- Front end of a syringe plunger: it holds the rubber piston from the drug side and pulls it back for filling.
- Datum: its front face; z rearward.
- Pull rod: 3 mm stainless, coming from behind on the axis, joined for good.
- Piston: 5.8 mm bore, 10.5 mm long when clamped, starting at z 1.5. Behind it is a plate that the head must not touch.
- When empty, the head stops on a flat nozzle face inside a gasket with a 23 mm bore, 1.2 mm thick; little drug should stay there.
- Pull in filling: up to 18 N with the piston oiled.
- Always in the drug; alcohol, steam at 134 °C.
- A year's need is 4,000.

Drug left around the head is wasted, so the head should fill the gasket's bore. At 22 mm it leaves 0.5 mm all round, and at 1.5 mm thick it reaches through the 1.2 mm gasket to the nozzle face. The front is flat to lie close to that face, with a 0.5 mm edge radius.

Behind it a 6 mm hub, 8 mm long, fits the 5.8 mm rubber bore with a slight stretch, which centres the piston and closes the path along the rod. The hub ends 2.5 mm short of the plate, so the rubber can still be squeezed tighter.

The rod enters a blind hole 3.1 mm across and 7 mm deep. That leaves 0.05 mm all round for silver brazing, and the front stays closed: no joint faces the nozzle. Stainless 316, turned, suits the drug and the braze.

CAD program (build123d, mm):

```python
"""Piston head."""

from math import radians, tan
from build123d import *

HEAD_D, HEAD_T, HEAD_HUB_D, HEAD_HUB_L, HEAD_BORE, HEAD_BORE_L = 22, 1.5, 6, 8, 3.1, 7  # the head fills the front gasket's bore
HEAD_OUT = [(HEAD_D / 2, 0, 0.5), (HEAD_D / 2, HEAD_T), (HEAD_HUB_D / 2, HEAD_T), (HEAD_HUB_D / 2, HEAD_T + HEAD_HUB_L, 0.5)]


def outline(corners):
    with BuildLine() as rim:
        FilletPolyline([c[:2] for c in corners], radius=[c[2] if len(c) > 2 else 0 for c in corners], close=True)
    return Face(rim.wire())


def turned(profile, bore=0):
    """A profile, closed along its bore and revolved about z."""
    return Solid.revolve(Plane.XZ * outline([(bore / 2, profile[0][1]), *profile, (bore / 2, profile[-1][1])]), 360, Axis.Z)


def drilled(d, depth):
    """A blind hole with the drill's point, from z = 0 down."""
    return Solid.revolve(Plane.XZ * outline([(0, 0), (d / 2, 0), (d / 2, -depth), (0, -depth - d / 2 / tan(radians(59)))]), 360, Axis.Z)


with BuildPart() as head:
    add(turned(HEAD_OUT))
    with Locations((0, 0, HEAD_T + HEAD_HUB_L)):
        add(drilled(HEAD_BORE, HEAD_BORE_L), mode=Mode.SUBTRACT)

result = head.part
```
